The mast, boom and stick of a toy excavator are to share one link, 60,000 a year. Measured from its first hole, 2 mm cross pins sit at 10, 25, 45 and 90 mm in the mast, at 0, 10, 20, 45, 80 and 90 mm in the boom, and at 0, 10, 40 and 90 mm in the stick; children also use the link in other models with holes at 5 mm pitch. Brackets and hinge plates bear on its two sides, 7.5 mm apart, a stalled arm bends it with up to 0.72 N m in either direction, and a child must be able to push in a pin that then stays put, with no more than 40 N.

Every pin position is a multiple of 5 mm up to 90, so 19 holes at 5 mm pitch serve all three links and other models too. The bar comes to 95 by 6 by 7.5 mm, injection moulded in ABS.

The depth of 6 mm is settled by the section at a hole, which keeps about 36 mm³ of modulus in both directions. At 0.72 N m that gives 20 MPa, half of what ABS bears before it yields.

A plain tight hole 7.5 mm long would make the push depend on every hundredth of its size. Here the hole guides the pin at 2.05 mm, and only three ribs, 1.5 mm long at mid-depth, grip at 1.94 mm. I expect a push of 20 to 25 N. Slides from both sides form the holes, and their pins meet at these ribs.

CAD program (build123d, mm):

```python
"""Bar."""

from build123d import *

PITCH = 5
GRIP_HOLE = 2.05  # guides a shaft, which short ribs in it grip
CRUSH_BORE, CRUSH_R, CRUSH_L, CRUSH_RIBS = 1.94, 0.3, 1.5, 3  # a thumb flattens the ribs with 20 to 25 N
LEAD_IN = 0.3
BAR_HOLES = 19
BAR_L, BAR_W, BAR_D, BAR_R = BAR_HOLES * PITCH, 6, 7.5, 1.2
BAR_SPAN = (BAR_HOLES - 1) * PITCH
BAR_GROOVE_W, BAR_GROOVE_DEEP, BAR_GROOVE_R = 3, 0.4, 0.35
BASE = (Align.CENTER, Align.CENTER, Align.MIN)
ACROSS = Rot(-90, 0, 0)  # turns Z along a link's pins
OVER = Rot(180, 0, 0)


def lead_in(d, deep=LEAD_IN):
    """The chamfer at the mouth of a hole, which runs from XY up."""
    with BuildPart() as mouth:
        Cone(d / 2 + deep, d / 2 - deep, 2 * deep, align=BASE)
    return mouth.part


def shaft_bore(d, length, ribs_at=None, blind=False):
    """A bore from its mouth on XY up, with lead-ins; ribs_at is the middle of the crush ribs, if it grips."""
    with BuildPart() as bore:
        Cylinder(d / 2, length, align=BASE)
        if ribs_at:
            with Locations((0, 0, ribs_at)), PolarLocations(CRUSH_BORE / 2 + CRUSH_R, CRUSH_RIBS, start_angle=180 / CRUSH_RIBS):
                Cylinder(CRUSH_R, CRUSH_L, mode=Mode.SUBTRACT)
        add(lead_in(d))
        if not blind:
            add(Pos(0, 0, length) * OVER * lead_in(d))
    return bore.part


def groove(middle, *heights):
    """The shallow grooves along X in a bar's wider faces."""
    with BuildPart() as grooves:
        with BuildSketch(Plane.YZ.offset(middle)):
            with Locations(*[(0, z) for z in heights]):
                RectangleRounded(BAR_GROOVE_W, 2 * BAR_GROOVE_DEEP, BAR_GROOVE_R)
        extrude(amount=BAR_L / 2, both=True)
    return grooves.part


with BuildPart() as bar:
    with BuildSketch(Plane.XZ):
        with Locations((BAR_SPAN / 2, 0)):
            RectangleRounded(BAR_L, BAR_W, BAR_R)
    extrude(amount=BAR_D / 2, both=True)
    add(groove(BAR_SPAN / 2, BAR_W / 2, -BAR_W / 2), mode=Mode.SUBTRACT)
    with Locations(*[Pos(k * PITCH, -BAR_D / 2) * ACROSS for k in range(BAR_HOLES)]):
        add(shaft_bore(GRIP_HOLE, BAR_D, BAR_D / 2), mode=Mode.SUBTRACT)

result = bar.part
```
